Inside a latch's channel-shaped lever, the two ends of a wire loop come in through opposite walls and nearly meet. This part joins them, so that they neither spread nor tilt when the loop is pulled.

- Datum: the middle of the channel, on the wires' common axis.
- Wire: 5 mm, 5.14 mm with its coat. Each end stops 0.5 mm from the middle.
- The channel's walls are 19.4 mm apart, and the part must turn freely between them with the wire.
- Nothing else comes within 10 mm of the axis.
- The ends spring in sideways through the walls and arrive slightly tilted.
- Once the wires are in, tools reach the part only from the channel's open side.
- Load: up to 7.8 N m of bending across the joint, and about 64 N along it.
- Outdoors, with road salt.
- Quantity: 40,000 a year.

Because the wires arrive tilted, the joint has to start loose and be tightened afterwards. A plain tube that is crimped in place does this, and jaws can close on it from the open side.

I take S235 tube, 8 x 1.2 mm, sawn to 18.5 mm and zinc plated. The 5.6 mm bore leaves 0.46 mm of play on the coated wire for the tilt. The length leaves 0.9 mm between the walls, so the sleeve turns freely, and covers 8.75 mm of each wire.

The middle 16 mm is crimped down onto the wire, to about 7.6 mm outside. The last 1.25 mm at each end opens out to the full bore.

In the gap between the wires the tube carries the bending alone: 7,800 N mm / 34.9 mm³ = 224 MPa. That is just under the steel's 235 MPa yield, so the joint needs a proof test.

CAD program (CadQuery, mm):

```python
"""Sleeve. As crimped: its waist is closed onto the wire, and keeps the tube's area."""

from math import sqrt
import cadquery as cq

WIRE = 5
SLEEVE_D, SLEEVE_WALL, SLEEVE_L, CRIMP_L = 8, 1.2, 18.5, 16  # closes the bail's loop between the handle's walls

outer, bore = SLEEVE_D / 2, SLEEVE_D / 2 - SLEEVE_WALL
waist = sqrt(outer**2 - bore**2 + (WIRE / 2)**2)
crimp, end = CRIMP_L / 2, SLEEVE_L / 2
sleeve = (
    cq.Workplane("XZ")
    .polyline([(waist, 0), (waist, crimp), (outer, end), (bore, end), (WIRE / 2, crimp), (WIRE / 2, 0)])
    .close()
    .revolve(360, (0, 0, 0), (0, 1, 0))
    .mirror("XY", union=True)
)

result = sleeve
```
